Clamps a 7-inch display and its touch glass behind a robot's face, and holds the camera.

Datum: the tips of the face plate's screw bosses, with the screen's centre as origin; x runs to the robot's left, forward is out of the face.
- Bosses: 5.4 mm, for 2.6 mm screws from behind, at (±45, ±58) and (±89.5, 0).
- Display: 165 x 100 x 3.5 mm, 105 g, its back at the datum. Before it lie foam, the 163 x 98 x 1.1 mm glass (45 g) and foam; the stack is 6.6 mm deep with each foam squeezed from 1.5 to 1 mm.
- Head shell: its inner face lies 6 mm forward, round a 163 x 95 mm opening. Two of its own screw bosses, 6 mm thick, pass the carrier's upper corners at (±87, 47).
- Camera: 8.5 mm square at (0, 57.5), its back at the datum, flat cable leaving upward.
- Flat cables of display and glass leave the lower edge at x = 3 and x = -28; the camera's folds back over the top edge and runs down 6.3 mm behind the datum.
- Taps of 1 N; toy drop tests.
- 50,000 a year.

Foam pushes on the display all round its edge, so the carrier has to stay flat over 165 mm with less than 6.3 mm behind it. I use a 1.8 mm ABS plate stiffened by a grid of ribs 3 mm deep and 1.3 mm thick: 4.8 mm in all, clear of the cables. A plain plate that stiff would be 2.4 mm thick, some 8 g heavier and slower to cool.

A rim 6 mm high stands round the display with 0.2 mm of play a side. It locates the module and lands on the shell, so the six screws clamp face plate, shell and carrier into one stack. The corners of the rim stay open, and the plate's are rounded to 9 mm: the shell's screw bosses pass there with 0.8 mm to spare. The screws pass through tabs beyond the rim.

The camera drops into a small walled pocket on its own tab, with a gap on top for its cable. Two notches, 22 and 9 mm wide, let the display's and the glass's cables out below.

The part in FreeCAD (millimetres):

```python
"""Display carrier."""

import math

import FreeCAD as App
import Part
from FreeCAD import Vector

WALL = 2.2
RIB = 1.3
DRAFT = 0.75
CLEAR = 2.9
PLATE_T = 1.8
BEZEL_DEEP = 3.4
CAMERA_V = 57.5
PANEL = (165, 100)
DISPLAY_T = 3.5
GLASS_T = 1.1
FOAM_SET = 1
GLASS_W = -BEZEL_DEEP - FOAM_SET
DISPLAY_W = GLASS_W - GLASS_T - FOAM_SET
CARRIER_W, CARRIER_T = DISPLAY_W - DISPLAY_T, 1.8
FACE_BOSSES = [(s * u, v) for u, v in ((45, 58), (89.5, 0), (45, -58)) for s in (1, -1)]
CAMERA = 8.5  # module's side
FLEX_SOCKETS = {"display": 3, "touch": -28, "camera": 28}


def slope(angle):
    return math.tan(math.radians(angle))


def join_arcs(arcs):
    """A closed wire of the arcs, with straight lines between them."""
    edges = []
    for arc, following in zip(arcs, arcs[1:] + arcs[:1]):
        edges += [arc, Part.makeLine(arc.Vertexes[-1].Point, following.Vertexes[0].Point)]
    return Part.Wire(edges)


def rectangle(wide, high, radius=0.0, z=0.0):
    """A centred rectangle's wire, with corners of that radius."""
    x, y = wide / 2 - radius, high / 2 - radius
    corners = [Vector(x, -y, z), Vector(x, y, z), Vector(-x, y, z), Vector(-x, -y, z)]
    if not radius:
        return Part.makePolygon(corners + corners[:1])
    return join_arcs([
        Part.makeCircle(radius, corner, Vector(0, 0, 1), start, start + 90)
        for corner, start in zip(corners, (-90, 0, 90, 180))
    ])


def slot(overall, high):
    """A centred slot's wire, lying along x."""
    x = (overall - high) / 2
    return join_arcs([
        Part.makeCircle(high / 2, Vector(x, 0, 0), Vector(0, 0, 1), -90, 90),
        Part.makeCircle(high / 2, Vector(-x, 0, 0), Vector(0, 0, 1), 90, 270),
    ])


def block(wide, high, length, radius=0.0, draft=DRAFT):
    """A rib, pad or pocket, wide x high at z = 0 with corners of that radius, growing by the draft over its length."""
    ends = []
    for z, more in ((0, 0), (length, length * slope(draft))):
        ends.append(rectangle(wide + 2 * more, high + 2 * more, radius + more if radius else 0, z))
    return Part.makeLoft(ends, True, True)


FLEX_NOTCHES = [(FLEX_SOCKETS["display"], 22), (FLEX_SOCKETS["touch"], 9)]  # u and width, for the display's and the touch glass's flat cables


def make_display_carrier():
    """Ribbed tray that clamps glass and display behind the face."""
    wide, high, rim = PANEL[0] + 2 * (0.25 + RIB), PANEL[1] + 2 * (0.25 + RIB), -CARRIER_W - PLATE_T - WALL

    walls = block(wide, high, rim, 9, draft=-DRAFT)
    walls = walls.cut(block(PANEL[0] + 0.4, PANEL[1] + 0.4, rim, 1))
    for x in (-wide / 2, wide / 2):
        for y in (-high / 2, high / 2):
            walls = walls.cut(block(36, 36, rim).translated(Vector(x, y, 0)))  # the corners stay open

    camera = block(CAMERA + 2 * RIB + 0.2, CAMERA + 2 * RIB + 0.2, 2.8, 1, draft=0)
    camera = camera.cut(block(CAMERA + 0.2, CAMERA + 0.2, 2.8, draft=0))
    camera = camera.translated(Vector(0, CAMERA_V, 0))
    bridge = block(CAMERA, 2, 2.8, draft=0).translated(Vector(0, high / 2 + 0.2, 0))

    outlines = [rectangle(wide, high, 9)]
    for u, v in FACE_BOSSES:
        if v:
            lug = slot(16, 8).rotated(Vector(0, 0, 0), Vector(0, 0, 1), 90)
            outlines.append(lug.translated(Vector(u, v - math.copysign(4, v), 0)))
        else:
            outlines.append(slot(16, 8).translated(Vector(u - math.copysign(4, u), v, 0)))
    outlines.append(rectangle(CAMERA + 2 * RIB + 0.2, CAMERA + 2 * RIB + 6.2, 1).translated(Vector(0, CAMERA_V - 3, 0)))
    plates = [Part.Face(outline).extrude(Vector(0, 0, -CARRIER_T)) for outline in outlines]
    plate = plates[0].multiFuse(plates[1:])
    for u, v in FACE_BOSSES:
        plate = plate.cut(Part.makeCylinder(CLEAR / 2, CARRIER_T + 2, Vector(u, v, -CARRIER_T - 1)))

    # ribs under the plate: a slab with 3 x 2 pockets
    across, along = (PANEL[0] - 15) / 3, 44
    ribs = block(3 * across + RIB, 2 * along + RIB, 3, draft=-DRAFT)
    for x in (-across, 0, across):
        for y in (-along / 2, along / 2):
            ribs = ribs.cut(block(across - RIB, along - RIB, 3).translated(Vector(x, y, 0)))
    ribs = ribs.rotated(Vector(0, 0, 0), Vector(1, 0, 0), 180).translated(Vector(0, 0, -CARRIER_T))

    carrier = plate.multiFuse([walls, camera, bridge, ribs]).removeSplitter()

    for u, width in FLEX_NOTCHES:
        carrier = carrier.cut(block(width, 6, rim + CARRIER_T).translated(Vector(u, -high / 2, -CARRIER_T)))
    # the camera's flat cable is laid in here, and folds over the edge
    channel = block(CAMERA - 1.5, 2 * RIB + 1, 2.8, draft=0)
    carrier = carrier.cut(channel.translated(Vector(0, CAMERA_V + CAMERA / 2 + RIB, 0)))
    return carrier.removeSplitter()


result = make_display_carrier()
Part.show(result)
```
